- Lowest block of a laser welding head: it holds the drawer with the cover glass, and the nozzle.
- Datum: the beam's axis on the top face, x toward the operator, z up.
- Above: a 58 mm square block, held by four M4 x 30 screws from below at x = -23 and 14, y = ±23.5, each 6 mm into it.
- Drawer: 37.8 mm wide, 11.8 high, with a rounded inner end; it slides in along x. Two M3 thumb screws at y = ±24, z = -6, on the face x = 29.
- Nozzle at z = -30: spigot 26 mm, 3 high; four M3 on a 46 mm circle.
- Wire bracket on x = -29: two M5 at y = ±9, z = -24.
- An M5 gas fitting on one side feeds gas below the glass.
- The beam needs 26 mm.
- Heat and spatter from the weld. 300 a year.

Five neighbours meet in this block, and dust must not get to the optics, so it is milled in one piece from 6061, 58 x 58 x 30 mm, and anodised.

The drawer's slot is open at the top, where the block above closes it. That makes it a plain pocket, 38 mm wide and 12 deep, with 0.2 mm of play. Its mouth flares so that the drawer finds its way in. Walls of 10 mm remain at the sides and carry the four long screws, whose heads are sunk 6 mm.

The front pair of those screws stands at x = 14, not 23. Further forward they would cut through the thumb screws' threads, which lie in the same walls.

The floor is 18 mm thick, with a 26 mm bore for beam and nozzle. Gas enters through a 2.5 mm hole 19 mm below the top, under the glass, so it blows spatter down and out.

The model, in build123d:

```python
"""Drawer housing. The brief's datum, the beam's axis on the top face, lies at (143, 0, -116) here; the axes run the same way."""

import math
from typing import NamedTuple
from build123d import *

LEAD = 0.8  # lead-in of seats and spigots
NOZZLE_X = 143
BLOCK_SIDE = 58
BLOCK_BOTTOM = -116
HOUSING_BOTTOM = -146
APERTURE = 26
WIRE_T = 5
CUT = Mode.SUBTRACT
X, Y, Z = Vector(1, 0, 0), Vector(0, 1, 0), Vector(0, 0, 1)
PITCH = {3: 0.5, 4: 0.7, 5: 0.8, 6: 1, 8: 1.25, 10: 1.5, 12: 1.75, 16: 2, 20: 2.5, 22: 1.5, 32: 1.5}
CLEAR = {3: 3.4, 4: 4.5, 5: 5.5, 6: 6.6, 8: 9, 10: 11, 12: 13.5, 16: 17.5}
SINK = {3: 6.5, 4: 8, 5: 10, 6: 11, 8: 15, 10: 18, 12: 20}


def at_z(z):
    return Plane((0, 0, z), X, Z)


def polar(r, angle, centre=(0, 0)):
    return centre[0] + r * math.cos(math.radians(angle)), centre[1] + r * math.sin(math.radians(angle))


def ring(pcd, count, start=0, centre=(0, 0)):
    return [polar(pcd / 2, start + 360 * k / count, centre) for k in range(count)]


def corners(u, v, centre=(0, 0)):
    """Four points, counter-clockwise, u and v to each side of the centre."""
    return [(centre[0] + a * u, centre[1] + b * v) for a, b in ((1, 1), (-1, 1), (-1, -1), (1, -1))]


def outline(points):
    """A face through corners (u, v) or (u, v, radius)."""
    spots, edges, ends = [Vector(p[0], p[1]) for p in points], [], []
    for k, p in enumerate(spots):
        a, b = (spots[k - 1] - p).normalized(), (spots[(k + 1) % len(spots)] - p).normalized()
        r, half = points[k][2] if len(points[k]) > 2 else 0, math.radians(a.get_angle(b)) / 2
        run = r / math.tan(half) if r else 0
        ends.append((p + a * run, p + (a + b).normalized() * (r / math.sin(half) - r) if r else None, p + b * run))
    for (start, middle, end), after in zip(ends, ends[1:] + ends[:1]):
        if middle is not None:
            edges.append(Edge.make_three_point_arc(start, middle, end))
        if (after[0] - end).length > 1e-6:
            edges.append(Edge.make_line(end, after[0]))
    face = Face(Wire(edges))
    return face if face.normal_at().Z > 0 else -face


def oblong(u, v, r=0, centre=(0, 0)):
    return outline([(*p, r) for p in corners(u / 2, v / 2, centre)])


def half(points, origin=(0, 0, 0), axis=Z):
    """The half section (radius, height[, corner radius]) of a round piece and its axis, for revolve."""
    side = Y if abs(axis.X) > 0.5 else X
    return Plane(origin, side, side.cross(axis)) * outline(points), Axis(origin, axis)


def spun(points, origin=(0, 0, 0), axis=Z):
    face, about = half(points, origin, axis)
    return Solid.revolve(face, 360, about)


def prism(plane, face, depth):
    return Solid.extrude(plane * face, plane.z_dir * depth)


def facing(origin, way):
    """The plane through a point that faces this way."""
    return Plane(origin, Y if abs(way.X) > 0.9 else X, way)


def turned(plane, place):
    return Plane(place * plane.location)


class Holes(NamedTuple):
    """A pattern of holes, into the piece from a plane. kind: "drill", "tap" or "ream"; sink: a counterbore (d, depth); passage: how far a port's drill goes on."""

    plane: Plane
    spots: list
    d: float
    depth: float
    kind: str = "drill"
    through: bool = True
    sink: tuple = None
    passage: float = 0

    @property
    def mouths(self):
        return [self.plane.from_local_coords(p) for p in self.spots]

    @property
    def drill(self):
        """Diameter and depth of the drill that goes first."""
        if self.kind == "tap":
            return round((self.d - PITCH[self.d]) * 20 + 0.01) / 20, self.passage or self.depth + (0 if self.through else 2 * PITCH[self.d])
        return (self.d - 0.2, self.depth + (0 if self.through else 0.5)) if self.kind == "ream" else (self.d, self.depth)

    def moved(self, place):
        return self._replace(plane=turned(self.plane, place))

    def bodies(self):
        (core, deep), r = self.drill, self.d / 2
        mouth = [(0, 0), (self.sink[0] / 2, 0), (self.sink[0] / 2, -self.sink[1]), (r, -self.sink[1])] if self.sink else [(0, 0), (r, 0)]
        step = [(core / 2, -self.depth), (core / 2, -deep)] if deep > self.depth else []
        one = spun([*mouth, (r, -self.depth), *step, (0, -deep - (0 if self.through else core / 2 / math.tan(math.radians(70))))])
        return [one.moved(self.plane.location * Pos(*p)) for p in self.spots]


class Bolts(NamedTuple):
    """A screwed joint. Its plane is the face of the tapped piece and faces the heads; through: that piece's thickness, if it is tapped right through."""

    plane: Plane
    spots: list
    m: float
    length: float
    grip: float
    sunk: float = 0
    through: float = 0
    kind: str = "ISO4762"
    sink_d: float = 0

    @property
    def clear(self):
        return Holes(self.plane.offset(self.grip + self.sunk), self.spots, CLEAR[self.m], self.grip + self.sunk, sink=(self.sink_d or SINK[self.m], self.sunk) if self.sunk else None)

    @property
    def taps(self):
        return Holes(self.plane, self.spots, self.m, self.through or math.ceil(self.length - self.grip + 1.5 * PITCH[self.m]), "tap", bool(self.through))

    @property
    def seats(self):
        return [self.plane.location * Pos(*p, self.grip) for p in self.spots]

    def moved(self, place):
        return self._replace(plane=turned(self.plane, place))


class Bore(NamedTuple):
    """A round cut that rises from its floor plane. core: the hole that is there before; lead: the height of the mouth of a seat, which is chamfered."""

    plane: Plane
    d: float
    depth: float
    core: float = 0
    lead: float = 0

    def bodies(self):
        r = self.d / 2
        mouth = [(r, self.lead - LEAD), (r + LEAD, self.lead), (0, self.lead)] if self.lead else [(r, self.depth), (0, self.depth)]
        return [spun([(0, 0), (r, 0), *mouth]).moved(self.plane.location)]


class Pocket(NamedTuple):
    """A milled pocket that rises from its floor plane."""

    plane: Plane
    face: Face
    depth: float

    def bodies(self):
        return [prism(self.plane, self.face, self.depth)]


def machine(*cuts):
    """Takes bores, pockets and holes from the piece that is being built."""
    for cut in cuts:
        add(cut.bodies(), mode=CUT)


CENTRE = [(0, 0)]


def milled(plane, face, depth, cuts):
    with BuildPart() as body:
        extrude(plane * face, depth)
        machine(*cuts)
    return body.part


BEAM = [(NOZZLE_X, 0)]
BLOCK_BACK, BLOCK_FRONT, BLOCK_HALF = NOZZLE_X - BLOCK_SIDE / 2, NOZZLE_X + BLOCK_SIDE / 2, BLOCK_SIDE / 2
SLOT_H = 12
SLOT_HALF = 19
HOUSING_SCREWS = Bolts(facing((NOZZLE_X, 0, BLOCK_BOTTOM), -Z), [(u, v) for u in (-23, 14) for v in (23.5, -23.5)], 4, 30, 24, BLOCK_BOTTOM - HOUSING_BOTTOM - 24)
DRAWER_SCREWS = Bolts(facing((BLOCK_FRONT, 0, BLOCK_BOTTOM - SLOT_H / 2), X), [(24, 0), (-24, 0)], 3, 12, 6, kind="knurled")
NOZZLE_SCREWS = Bolts(facing((NOZZLE_X, 0, HOUSING_BOTTOM), -Z), ring(46, 4, 45), 3, 12, 6)
WIRE_SCREWS = Bolts(facing((BLOCK_BACK, 0, HOUSING_BOTTOM + 6), -X), [(9, 0), (-9, 0)], 5, 12, WIRE_T)
GAS_PORT = Holes(facing((NOZZLE_X, BLOCK_HALF, HOUSING_BOTTOM + 11), Y), CENTRE, 5, 5, "tap", False)
HOUSING_BLANK = at_z(HOUSING_BOTTOM), oblong(BLOCK_SIDE, BLOCK_SIDE, 0, BEAM[0]), BLOCK_BOTTOM - HOUSING_BOTTOM
SLOT_PLAN = outline([(BLOCK_FRONT + 14, SLOT_HALF + 16), (BLOCK_FRONT - 2, SLOT_HALF), (NOZZLE_X - SLOT_HALF, SLOT_HALF, SLOT_HALF - 1), (NOZZLE_X - SLOT_HALF, -SLOT_HALF, SLOT_HALF - 1), (BLOCK_FRONT - 2, -SLOT_HALF), (BLOCK_FRONT + 14, -SLOT_HALF - 16)])
HOUSING_CUTS = [
    Pocket(at_z(BLOCK_BOTTOM - SLOT_H), SLOT_PLAN, SLOT_H),
    Bore(facing((NOZZLE_X, 0, BLOCK_BOTTOM - SLOT_H), -Z), APERTURE, BLOCK_BOTTOM - SLOT_H - HOUSING_BOTTOM, 0, BLOCK_BOTTOM - SLOT_H - HOUSING_BOTTOM),
    HOUSING_SCREWS.clear, DRAWER_SCREWS.taps, NOZZLE_SCREWS.taps, WIRE_SCREWS.taps, GAS_PORT, GAS_PORT._replace(d=2.5, depth=BLOCK_HALF - 8, kind="drill", through=True),
]

result = milled(*HOUSING_BLANK, HOUSING_CUTS)
```
